This housing holds a router spindle's front bearings and closes its water jacket. Stay within 110 mm diameter. Stations run rearward from its front face.

- 3 to 47 mm: two 62 mm steel bearings and a spacer. Their outer rings are 53 mm inside.
- Front face: a cap with a 62 mm spigot clamps them. On 72 mm it has M4 screws at 7, 97, 187 and 277°, an air hole at 150° and a 3 mm dowel hole at 345°.
- 56.5 mm: jacket face with a 62 mm bore. On 96 mm: M5 threads at 0, 90, 180 and 270°, a 3 mm dowel at 345°. Water at 3 bar enters at 180° and leaves at 120°, through 5 mm holes on 73 mm, and should cool the bearings between. Air arrives at 150° on 90 mm.

The motor behind must stay dry. A 49.3 mm rotor passes through at assembly. Expect 480 N rearward, 620 N sideways and 40 K warming. The housing must come out for bearing changes. Quantity: 2,000 yearly.

The bearing seat decides the material. Over 40 K, stainless 304 would open a 62 mm seat by 0.012 mm relative to the rings. Stainless 430 closes it by about 0.004 mm, which the 62.004 mm bore allows. The housing is turned, milled, drilled and passivated; bore and spigot are ground true to each other.

Behind the bearings a 54 mm shoulder supports the outer rings and still passes the rotor.

A groove 5 mm wide and 12 mm deep in the rear face leads the water 300 degrees round. The remaining 60 degrees are left for the air. An O-ring groove shaped like a D passes inside the air port, so the air crosses outside the water seal. Two more O-rings on the 13 mm spigot protect the motor.

The air arrives further out than the cap needs it, so a 2.5 mm hole slants inward by 30 degrees to meet the drilling in the nose. It starts on a spot face square to the drill. Two M6 threads in the flange jack the housing out.

The part in CadQuery (millimetres):

```python
"""Front housing."""

from math import cos, radians, sin, sqrt, tan
import cadquery as cq

SQUARE, DIAGONAL = range(0, 360, 90), range(45, 360, 90)
M4 = 4
M6 = 6
M5_HEAD = (9, 5.3)
SLIP = 0.02
PRESS = 0.02
BEARING_PLAY = 0.004
GRIND_RELIEF = 2
EDGE, SEAM_EDGE, LEAD_IN = 0.3, 0.15, 0.5
BODY_D = 110
NOSE_D = 85
NOSE_L = 44.5
FLANGE_L = 12
FRAME_TURN = 7
NOSE_CIRCLE, FLANGE_CIRCLE, PORT_CIRCLE = 72, 96, 90
CAP_ANGLES = [a + FRAME_TURN for a in SQUARE]
OUTLET, AIR, FEED = 120, 150, 180
AIR_D = 3
AIR_SEAL_D, AIR_SEAL_DEEP = 6.5, 1.2
GLAND_W = 3
GLAND_DEEP = 1.5
PIN_D, DOWEL_L, DOWEL_SUNK, DOWEL_ANGLE = 3, 8, 5, 345
FRONT_D, FRONT_WIDTH, FRONT_OUTER = 62, 14, 53  # 7007C
FRONT_SPACER_L = 16
SHOULDER_BORE = FRONT_OUTER + 1
FRONT_SET = 2 * FRONT_WIDTH + FRONT_SPACER_L
CAP_SPIGOT_L = 3
JOINT_Z = NOSE_L + FLANGE_L
SPIGOT_D, SPIGOT_L, SHOULDER_Z, FRONT_BORE = 62, 13, CAP_SPIGOT_L + FRONT_SET, FRONT_D + BEARING_PLAY
CHANNEL_CIRCLE, CHANNEL_W, CHANNEL_DEEP, CHANNEL_ARC = 73, 5, 12, (OUTLET - FEED) % 360  # water round the bearing seat
SPIGOT_GLANDS = 3.5, 8  # two O-rings between it and the motor
GLAND_CIRCLE, GLAND_FLAT, GLAND_BEND = 84, 38, 15  # the outer O-ring lies in a D, so that the air crosses outside it
AIR_LEAN, AIR_SPOT_FACE = 30, (AIR_D, 2.5)  # the slanted air hole starts on a spot face, square to its drill


def polar(circle, angle):
    return circle / 2 * cos(radians(angle)), circle / 2 * sin(radians(angle))


def drill(circle, angles, z, d, depth):
    """Drills on a pitch circle, rearward from z, or forward if the depth is negative."""
    return (
        cq.Workplane("XY", origin=(0, 0, z))
        .pushPoints([polar(circle, a) for a in angles])
        .circle(d / 2)
        .extrude(depth)
    )


def gland_outline(offset=0):
    """The D in which the flange O-ring lies, sunk into the flange."""
    radius, flat = GLAND_CIRCLE / 2 + offset, GLAND_FLAT + offset
    corner = sqrt(radius**2 - flat**2)
    return (
        cq.Workplane("XY", origin=(0, 0, JOINT_Z))
        .moveTo(flat, corner)
        .threePointArc((-radius, 0), (flat, -corner))
        .close()
        .extrude(-GLAND_DEEP)
        .edges("|Z")
        .fillet(GLAND_BEND + offset)
        .rotate((0, 0, 0), (0, 0, 1), AIR)
    )


# Turned body
spigot_r = (SPIGOT_D - SLIP) / 2
spigot_end = JOINT_Z + SPIGOT_L
housing = (
    cq.Workplane("XZ")
    .moveTo(SHOULDER_BORE / 2, SHOULDER_Z)
    .lineTo(FRONT_BORE / 2, SHOULDER_Z)
    .lineTo(FRONT_BORE / 2, LEAD_IN)
    .lineTo(FRONT_BORE / 2 + LEAD_IN, 0)
    .lineTo(NOSE_D / 2 - 0.5, 0)
    .lineTo(NOSE_D / 2, 0.5)
    .lineTo(NOSE_D / 2, NOSE_L - 0.9)
    .tangentArcPoint((NOSE_D / 2 + 0.9, NOSE_L), relative=False)
    .lineTo(BODY_D / 2 - 0.6, NOSE_L)
    .lineTo(BODY_D / 2, NOSE_L + 0.6)
    .lineTo(BODY_D / 2, JOINT_Z - SEAM_EDGE)
    .lineTo(BODY_D / 2 - SEAM_EDGE, JOINT_Z)
    .lineTo(spigot_r, JOINT_Z)
    .lineTo(spigot_r, spigot_end - LEAD_IN)
    .lineTo(spigot_r - LEAD_IN, spigot_end)
    .lineTo(SHOULDER_BORE / 2 + EDGE, spigot_end)
    .lineTo(SHOULDER_BORE / 2, spigot_end - EDGE)
    .close()
    .revolve(360, (0, 0, 0), (0, 1, 0))
)

# Spigot glands and the grinding relief at the bearing shoulder
for z in SPIGOT_GLANDS:
    housing = housing.cut(
        cq.Workplane("XY", origin=(0, 0, JOINT_Z + z))
        .circle(SPIGOT_D / 2 + 1)
        .circle(SPIGOT_D / 2 - GLAND_DEEP)
        .extrude(GLAND_W)
    )
housing = housing.cut(
    cq.Workplane("XY", origin=(0, 0, SHOULDER_Z - GRIND_RELIEF))
    .circle((FRONT_D + 0.5) / 2)
    .extrude(GRIND_RELIEF)
)

# Water channel
inner, outer = CHANNEL_CIRCLE - CHANNEL_W, CHANNEL_CIRCLE + CHANNEL_W
channel = (
    cq.Workplane("XY", origin=(0, 0, JOINT_Z))
    .moveTo(*polar(outer, FEED))
    .threePointArc(polar(outer, FEED + CHANNEL_ARC / 2), polar(outer, OUTLET))
    .tangentArcPoint(polar(inner, OUTLET), relative=False)
    .threePointArc(polar(inner, FEED + CHANNEL_ARC / 2), polar(inner, FEED))
    .tangentArcPoint(polar(outer, FEED), relative=False)
    .close()
    .extrude(-CHANNEL_DEEP)
)
housing = housing.cut(channel)

# Flange O-ring gland
housing = housing.cut(gland_outline(GLAND_W / 2).cut(gland_outline(-GLAND_W / 2)))

# Screws, jacking threads, air ports and dowels
housing = (
    housing
    .cut(drill(FLANGE_CIRCLE, SQUARE, NOSE_L, 5.5, FLANGE_L))
    .cut(drill(FLANGE_CIRCLE, SQUARE, NOSE_L, *M5_HEAD))
    .cut(drill(FLANGE_CIRCLE, DIAGONAL[::2], JOINT_Z, M6, -FLANGE_L))
    .cut(drill(NOSE_CIRCLE, CAP_ANGLES, 0, 3.3, 12))
    .cut(drill(NOSE_CIRCLE, CAP_ANGLES, 0, M4, 9))
    .cut(drill(NOSE_CIRCLE, [AIR], 0, 3.5, 41))
    .cut(drill(NOSE_CIRCLE, [AIR], 0, AIR_SEAL_D, AIR_SEAL_DEEP))
    .cut(drill(PORT_CIRCLE, [AIR], JOINT_Z, AIR_SEAL_D, -AIR_SEAL_DEEP))
    .cut(drill(NOSE_CIRCLE, [DOWEL_ANGLE], 0, PIN_D - PRESS, DOWEL_SUNK + 1))
    .cut(drill(FLANGE_CIRCLE, [DOWEL_ANGLE], JOINT_Z, PIN_D + 0.2, -(DOWEL_L - DOWEL_SUNK + 1)))
)

# Slanted air hole
slope = tan(radians(AIR_LEAN))
slanted = cq.Plane(
    origin=(*polar(PORT_CIRCLE + 2 * AIR_SEAL_DEEP * slope, AIR), JOINT_Z),
    normal=(*polar(-2 * slope, AIR), -1),
)
for d, depth in ((2.5, 20), AIR_SPOT_FACE):
    housing = housing.cut(cq.Workplane(slanted).circle(d / 2).extrude(depth))

result = housing
```
